Two driven wheels move a warehouse robot of up to 1.2 t over dry, dusty concrete, and it turns on the spot all day. We need the tread for them, 600 a year.

The steel hub's rim is 164 mm in diameter and 50 mm wide, and knurled. Measured from its inner face, it has two grooves, at 8 to 14 mm and 36 to 42 mm, each 159 mm in diameter at the bottom. The axle stands 90 mm above the floor. The body leaves a radius of 98 mm round the wheel.

One wheel carries up to 3.2 kN, drives with up to 110 Nm and may take 610 N sideways in a curve. The tread must not creep on the rim or mark the floor.

An axle height of 90 mm sets the outside diameter at 180 mm, which leaves 8 mm of tread on the rim. I mould polyurethane (TPU) straight onto the hub: it resists scrubbing, and needs no pressed or glued ring.

- The peak 110 Nm makes 1,340 N at the rim. Over its 25,800 mm² that is only 0.05 MPa of shear, which the knurl can hold.
- Two inner ribs fill the hub's grooves, 2.5 mm deep. One groove wall offers about 1,270 mm², so 610 N sideways presses it with 0.5 MPa.
- The tread is highest in the middle and falls 0.3 mm toward each edge. The mould parts on this ridge, and the slopes are its draft.
- Edges of 3 mm radius keep the tread from tearing as the wheel turns on the spot.
- The mould fills through a flank, so no gate scar touches the floor.

CAD program (build123d, mm):

```python
"""Tyre."""

from math import atan2, cos, degrees, radians, tan
from build123d import *

WHEEL_D = 180
WHEEL_W = 50
HUB_D = 164
KEY_GROOVES, KEY_GROOVE_W, KEY_GROOVE_D = (8, 36), 6, 159  # they key the tyre to the hub


def bends_of(corners, closed=False):
    """For each corner: its point, the ways in and out, its radius, and how far it turns left in degrees."""
    points, rows = [Vector(c[0], c[1]) for c in corners], []
    for k, point in enumerate(points):
        before, after = point - points[k - 1], points[(k + 1) % len(points)] - point
        if not closed:
            before, after = (after if k == 0 else before), (before if k == len(points) - 1 else after)
        before, after = before.normalized(), after.normalized()
        rows.append((point, before, after, sum(corners[k][2:]), degrees(atan2(before.cross(after).Z, before.dot(after)))))
    return rows


def track(corners, closed=False):
    """Lines and tangent arcs through the corners."""
    spans = []
    for point, before, after, radius, turn in bends_of(corners, closed):
        half = radians(abs(turn) / 2)
        reach = radius * tan(half)
        crown = point + (after - before).normalized() * (radius / cos(half) - radius) if reach > 1e-6 else None
        spans.append((point - before * reach, crown, point + after * reach))
    parts = []
    for k, (start, crown, end) in enumerate(spans):
        if (k or closed) and (start - spans[k - 1][2]).length > 1e-6:
            parts.append(Edge.make_line(spans[k - 1][2], start))
        if crown is not None:
            parts.append(Edge.make_three_point_arc(start, crown, end))
    return Wire(parts)


def figure(corners, plane=Plane.XY):
    """A sketch of the closed outline."""
    if sum(row[4] for row in bends_of(corners, True)) < 0:
        corners = corners[::-1]
    with BuildSketch(plane) as sketch:
        add(Face(track(corners, True)))
    return sketch.sketch


def turned(profile):
    """Adds a body of revolution about Z from corners (radius, z)."""
    revolve(figure(profile, Plane.XZ), Axis.Z)


HUB_RIM = [(HUB_D / 2, 0), *((d / 2, z + dz) for z in KEY_GROOVES for d, dz in ((HUB_D, 0), (KEY_GROOVE_D, 0), (KEY_GROOVE_D, KEY_GROOVE_W), (HUB_D, KEY_GROOVE_W))), (HUB_D / 2, WHEEL_W)]

with BuildPart() as tyre:
    turned([(WHEEL_D / 2 - 0.3, 0, 3), (WHEEL_D / 2, WHEEL_W / 2), (WHEEL_D / 2 - 0.3, WHEEL_W, 3), *HUB_RIM[::-1]])

result = tyre.part
```
